Fixed tooling stands in the middle of an indexing table while a plate turns round it. This part carries that tooling, and centres the plate and holds it down. Heights are above the bed.
- Fixed tooling: twelve M6 on 110 mm, two 6 mm pins on 90 mm; 18 kN down, 10 kN sideways at the column's top, 700 N m of torque.
- Turning tooling plates, 150 mm bore, seat at 182.
- Top at 225 at most; 50 mm clear inside for cables.
- Housing post: top at 152, 75 mm bore; 109.98 mm spigot with O-ring, down to a shoulder at 138.5; twelve M8 threads on 95 mm, a 6 mm dowel 47.5 mm off centre.
- Radial needles run directly on it: 120 mm inside, 139 to 163; they push sideways with up to 21 kN.
- A hardened ring, 120.2 x 157 mm, pushes up at 169.5 with up to 15 kN.
- A 160 mm seal lip runs on it between 171.5 and 181.5.
- Oil enters below its foot.
- 400 a year.

Needles and a seal run on the outside, while the top needs tapped holes. So the column is turned from 42CrMo4 tube, and only race and seal track are induction hardened, then ground.

The head is 145 mm across, 2.5 mm clear of the tooling plates' bore, and rises to 202. The 160 mm flange below it ends at 181.5, just under those plates. The 75 mm bore continues the post's.

Twelve M8 screws at about 25 kN each hold by friction: 300 kN × 0.15 × 0.0475 m = 2.1 kN m, three times the torque asked. Friction alone would not surely hold the sideways forces of tooling and needles as well: at worst 14.7 + 10 + 21 = 45.7 kN on the screws' circle, against 0.15 × (300 − 15) = 42.8 kN, as the ring's push lifts the column. So the post's spigot takes the 31 kN sideways, on some 6 mm of height beside the O-ring: 31,000 / (110 × 6) = 47 N/mm², which its cast iron bears easily. That leaves the friction to the torque. Their heads are sunk 8.2 mm, below the fixed tooling, and lie midway between the M6 holes.

The foot is a 110 mm socket, ground to the measured spigot, since any play there would move the plate's centre. A tapered mouth spares the O-ring. The foot ends 1 mm above the post's shoulder, so the column rests only on the post's top and oil can pass beneath.

The part in CadQuery (millimetres):

```python
"""Column."""

import math
import cadquery as cq

SEAT = 0.01
PITCH = {4: 0.7, 5: 0.8, 6: 1, 8: 1.25}
CLEARANCE = {5: 5.5, 6: 6.6, 8: 9}
COUNTERBORE = {5: 10, 8: 14}
BREAK = 0.3
INSIDE_R = 0.5
HUB_Z = 139
COLUMN_SEAL = (160, 180, 10)
COLUMN_SEAL_LEAD = (1.5, 2.6)
RADIAL_CAGE = (120, 127, 24)
COLUMN_SHOULDER_Z = 169.5
COLUMN_D, COLUMN_TOP, COLUMN_BORE, COLUMN_FLANGE_Z = 145, 202, 75, 181.5
COLUMN_HOLES, COLUMN_SCREW_CIRCLE, COLUMN_SCREW_Z = 12, 95, 193.8
COLUMN_TAP_CIRCLE, COLUMN_PIN_CIRCLE, COLUMN_LEAD, ZERO_MARK_ANGLE = 110, 90, 0.5, 290
COLUMN_TAP_DEPTH, COLUMN_PIN, ZERO_MARK = 15, (6, 12), (9, 1.8, 0.75)  # pin hole: diameter, depth; mark: length, half width, root radius
SPIGOT_D = 110
POST_Z = 152
COLUMN_DOWEL = (6, 16)
COLUMN_DOWEL_AT = (COLUMN_SCREW_CIRCLE / 2, 0)


def turned(*points):
    """A closed outline of (radius, z), revolved about z."""
    return cq.Workplane("XZ").polyline(points).close().revolve(360, (0, 0, 0), (0, 1, 0))


def drilled(d, depth, lead):
    """The room of a blind hole that goes down from z = 0 and ends in the drill's point."""
    return turned((0, 0), (0, -depth - 0.3 * d), (d / 2, -depth), (d / 2, -lead), (d / 2 + lead, 0))


def tapped(d, depth, lead):
    """The room of a blind tapped hole, drilled three pitches deeper than its thread."""
    core = round(d - PITCH[d], 1)
    drill_depth = depth + 3 * PITCH[d]
    return turned((0, 0), (0, -drill_depth - 0.3 * core), (core / 2, -drill_depth), (core / 2, -depth),
                  (d / 2, -depth), (d / 2, -lead), (d / 2 + lead, 0))


def screw_hole(size, depth):
    """The room of a through hole and its counterbore, with a chamfer at its mouth, and a radius at its root."""
    hole, seat = CLEARANCE[size] / 2, COUNTERBORE[size] / 2
    bottom = POST_Z - COLUMN_TOP - 1
    return (
        cq.Workplane("XZ")
        .moveTo(0, 0)
        .lineTo(0, bottom)
        .lineTo(hole, bottom)
        .lineTo(hole, -depth)
        .lineTo(seat - INSIDE_R, -depth)
        .tangentArcPoint((seat, -depth + INSIDE_R), relative=False)
        .lineTo(seat, -BREAK)
        .lineTo(seat + BREAK, 0)
        .close()
        .revolve(360, (0, 0, 0), (0, 1, 0))
    )


def dowel_hole(d, length, fit):
    """The room for half of a dowel, so much wider than it."""
    return drilled(d + fit, length / 2 + 1, BREAK)


def on_circle(tool, d, count, start=0):
    """Copies of a hole's room on a circle in the column's top face."""
    return (
        cq.Workplane("XY", origin=(0, 0, COLUMN_TOP))
        .polarArray(d / 2, start, 360, count)
        .eachpoint(lambda loc: tool.val().moved(loc), True)
    )


def zero_mark():
    """The room of a groove of 90 degrees with a round root, from its round end along +x."""
    length, half, root = ZERO_MARK
    side = root / math.sqrt(2)
    bottom = root * (math.sqrt(2) - 1) - half
    groove = (
        cq.Workplane("YZ")
        .moveTo(-half, 0)
        .lineTo(-side, side - half)
        .threePointArc((0, bottom), (side, side - half))
        .lineTo(half, 0)
        .close()
        .extrude(length + 1)  # runs out past the rim
    )
    end = (
        cq.Workplane("YZ")
        .moveTo(0, 0)
        .lineTo(half, 0)
        .lineTo(side, side - half)
        .tangentArcPoint((0, bottom), relative=False)
        .close()
        .revolve(180, (0, 0, 0), (0, 1, 0))
    )
    return groove.union(end)


# its socket is ground to the measured spigot
bore, socket, race, flange, head = COLUMN_BORE / 2, SPIGOT_D / 2, RADIAL_CAGE[0] / 2, COLUMN_SEAL[0] / 2, COLUMN_D / 2
foot_z = HUB_Z + 0.5

column = (
    cq.Workplane("XZ")
    .moveTo(bore, POST_Z + 0.5)
    .lineTo(bore + 0.5, POST_Z)
    .lineTo(socket - INSIDE_R, POST_Z)
    .tangentArcPoint((socket, POST_Z - INSIDE_R), relative=False)
    .lineTo(socket, foot_z + 2)
    .lineTo(socket + 0.8, foot_z)
    .lineTo(race - 0.5, foot_z)
    .lineTo(race, foot_z + 1)
    .lineTo(race, COLUMN_SHOULDER_Z - INSIDE_R)
    .tangentArcPoint((race + INSIDE_R, COLUMN_SHOULDER_Z), relative=False)
    .lineTo(flange - COLUMN_SEAL_LEAD[0], COLUMN_SHOULDER_Z)
    .lineTo(flange, COLUMN_SHOULDER_Z + COLUMN_SEAL_LEAD[1])
    .lineTo(flange, COLUMN_FLANGE_Z - 0.5)
    .lineTo(flange - 0.5, COLUMN_FLANGE_Z)
    .lineTo(head + 2, COLUMN_FLANGE_Z)
    .tangentArcPoint((head, COLUMN_FLANGE_Z + 2), relative=False)
    .lineTo(head, COLUMN_TOP - 1.2)
    .lineTo(head - 1.2, COLUMN_TOP)
    .lineTo(bore + 1.2, COLUMN_TOP)
    .lineTo(bore, COLUMN_TOP - 1.2)
    .close()
    .revolve(360, (0, 0, 0), (0, 1, 0))
)

screws = on_circle(screw_hole(8, COLUMN_TOP - COLUMN_SCREW_Z), COLUMN_SCREW_CIRCLE, COLUMN_HOLES, 180 / COLUMN_HOLES)
taps = on_circle(tapped(6, COLUMN_TAP_DEPTH, COLUMN_LEAD), COLUMN_TAP_CIRCLE, COLUMN_HOLES)
pins = on_circle(drilled(*COLUMN_PIN, COLUMN_LEAD), COLUMN_PIN_CIRCLE, 2, 90)
mark = (
    zero_mark()
    .translate((COLUMN_D / 2 - ZERO_MARK[0], 0, COLUMN_TOP))
    .rotate((0, 0, 0), (0, 0, 1), ZERO_MARK_ANGLE)
)
dowel = (
    dowel_hole(*COLUMN_DOWEL, SEAT)
    .rotate((0, 0, 0), (0, 1, 0), 180)
    .translate((*COLUMN_DOWEL_AT, POST_Z))
)

result = column.cut(screws).cut(taps).cut(pins).cut(mark).cut(dowel)
```
